Closes the back of a submerged slurry pump's casing and holds the shaft seal. Heights are from the casing's rear face, positive away from the pump chamber.

- Casing: 286 mm mouth, which may go out of round by a few tenths in heat treatment; eight M12 threads on a 314 mm circle.
- A renewable 10 mm wear plate lies against this part's wet face, at −25 mm, on four M8 screws on a 200 mm circle.
- Seal cartridge: 130 mm across, from −10 to +100 mm; its 67 mm sleeve turns and passes through to the chamber. Two 3 mm O-rings round the cartridge, at +5 and +85 mm, seal against this part's bore.
- Bearing housing: face at +110 mm, 130 mm spigot 10 mm long, 240 mm flange, six M12 screws on a 212 mm circle.
- An M16 moisture probe enters the seal's oil space from the side at +60 mm.
- Chamber pressure 2.5 bar; 15 m of water outside; no leak at either joint.
- Six a year.

All the mating faces are round and must run true to the shaft, so I turn it from S355. The wear plate shields its wet side, so it needs no hard alloy.

The spigot is 285.4 mm, which leaves 0.6 mm for what the casing's mouth moves. Sealing doesn't depend on that fit: a 5 mm O-ring sits in a groove with a 278 mm root, where the 4 mm gap squeezes it 20%.

Chamber pressure pushes with 0.25 × π/4 × 286² = 16 kN, or 2 kN on each of eight screws through a 340 × 20 mm flange. A 240 mm boss rises to +110 mm round the 130 mm seal bore, with metal enough for the housing's M12 threads. A 3.4 mm chamfer at the bore's mouth seats a second O-ring under the housing.

The cartridge's inner O-ring has to slide past the probe's 14 mm hole on its way in, and bulges 0.6 mm into it. A sharp edge there could cut the ring, so I round the hole's edge in the bore to a 1 mm radius, deeper than the bulge, and have it polished.

The wear plate's M8 threads are blind, so slurry can't follow them through. The sleeve passes through a 69 mm hole.

CAD program (build123d, mm):

```python
"""Seal plate. Heights in the program are from the pump's inlet: the casing's rear face, the brief's zero, is at z = 380."""

from functools import cache
from math import cos, radians, sin, tan
from build123d import *

HIGH = (Align.CENTER, Align.CENTER, Align.MAX)
CUT = Mode.SUBTRACT
PITCH = {3: 0.5, 5: 0.8, 6: 1.0, 8: 1.25, 10: 1.5, 12: 1.75, 16: 2.0, 20: 2.5}
CLEAR = {3: 3.4, 5: 5.5, 6: 6.6, 8: 9.0, 10: 11.0, 12: 13.5, 16: 17.5, 20: 22.0}
CHAMBER = (200, 345)
CASING_TOP = 380
CASING_MOUTH = 286
MOUTH_PLAY = 0.6  # for what the mouth moves in hardening
PLATE_D, PLATE_T, PLATE_PCD, PLATE_BOSS, PLATE_TOP = 340, 20, 314, 240, 490
SEAL_D = 130
SEAL_Z = 370
SEAL_SHAFT = 55
LINER_T, LINER_PCD = 10, 200  # takes the wear behind the rotor, and is renewed with it
LINER_TOP = CHAMBER[1] + LINER_T
O_RING_Z, O_RING, PROBE_Z = 366, 5, 440
RING_SQUEEZE = 0.2
CORNER_SEAT = 3.4
SLEEVE_OD = SEAL_SHAFT + 12
HOUSING_PCD = 212


def polar(r, angle, centre=(0, 0)):
    return centre[0] + r * cos(radians(angle)), centre[1] + r * sin(radians(angle))


def circle_of(pcd, count, start=0, centre=(0, 0)):
    return [polar(pcd / 2, start + 360 * k / count, centre) for k in range(count)]


def level(points, z):
    return [(x, y, z) for x, y in points]


def section(*points):
    """The half section of a round piece, from (diameter, z) points."""
    with BuildSketch(Plane.XZ, mode=Mode.PRIVATE) as sketch:
        Polygon(*[(d / 2, z) for d, z in points], align=None)
    return sketch.sketch


def rims(part, *places):
    """The circular edges about the axis at these (diameter, z)."""
    return [e for e in part.edges().filter_by(GeomType.CIRCLE) for d, z in places if abs(2 * e.radius - d) < 0.01 and (e.arc_center - Vector(0, 0, z)).length < 0.01]


def tap_drill(d):
    return round(d - PITCH[d] - 0.04, 1) if d != 8 else 6.8


def drill_depth(d, depth):
    return depth + 3 * PITCH[d]


@cache
def tapped(d, depth):
    """A blind tapped hole, from z = 0 downward."""
    core, deep = tap_drill(d), drill_depth(d, depth)
    with BuildPart(mode=Mode.PRIVATE) as hole:
        revolve(section((0, 0), (d, 0), (d, -depth), (core, -depth), (core, -deep), (0, -deep - core / 2 / tan(radians(59)))), Axis.Z)
    return hole.part


def at(origin, z=(0, 0, 1), x=None):
    """A place whose z and x axes point these ways."""
    return Location(Plane(origin, x or ((0, 1, 0) if abs(z[0]) > 0.9 else (1, 0, 0)), z))


DOWN = (0, 0, -1)
STARBOARD = (0, -1, 0)


def ring_root(bore, cord):
    """The root of the groove that squeezes an O-ring against this bore."""
    return bore - 2 * cord * (1 - RING_SQUEEZE)


PLATE_SCREWS = circle_of(PLATE_PCD, 8, 15)
LINER_SCREWS = circle_of(LINER_PCD, 4, 45)
HOUSING_SCREWS = circle_of(HOUSING_PCD, 6)
CASING_TAP = 20
LINER_TAP = 14

spigot, top, root, half = CASING_MOUTH - MOUTH_PLAY, CASING_TOP + PLATE_T, ring_root(CASING_MOUTH, O_RING), 3.3
with BuildPart() as plate:
    revolve(section((SLEEVE_OD + 2, LINER_TOP), (spigot, LINER_TOP), (spigot, O_RING_Z - half), (root, O_RING_Z - half), (root, O_RING_Z + half), (spigot, O_RING_Z + half),
                    (spigot, CASING_TOP), (PLATE_D, CASING_TOP), (PLATE_D, top), (PLATE_BOSS, top), (PLATE_BOSS, PLATE_TOP), (SEAL_D, PLATE_TOP), (SEAL_D, SEAL_Z), (SLEEVE_OD + 2, SEAL_Z)), Axis.Z)
    chamfer(rims(plate, (spigot, LINER_TOP), (PLATE_D, top)), 1)
    chamfer(rims(plate, (SEAL_D, PLATE_TOP)), CORNER_SEAT)
    with Locations(*level(PLATE_SCREWS, top)):
        Hole(CLEAR[12] / 2)
    with Locations(*[(x, y, PLATE_TOP) for x, y in HOUSING_SCREWS]):
        add(tapped(12, CASING_TAP), mode=CUT)
    with Locations(*[at(p, DOWN) for p in level(LINER_SCREWS, LINER_TOP)]):
        add(tapped(8, LINER_TAP), mode=CUT)
    with Locations(at((0, -PLATE_BOSS / 2, PROBE_Z), STARBOARD)):  # oil filler, shut by the moisture probe with thread sealant
        Cylinder(16 / 2, CASING_TAP, align=HIGH, mode=CUT)
        Cylinder(tap_drill(16) / 2, (PLATE_BOSS - SEAL_D) / 2 + 5, align=HIGH, mode=CUT)
    # The cartridge's inner O-ring slides past this hole: its edge in the bore is rounded, and polished
    fillet([e for e in plate.edges() if (e @ 0.5 - Vector(0, -SEAL_D / 2, PROBE_Z)).length < tap_drill(16) / 2 + 1], 1)

result = plate.part
```
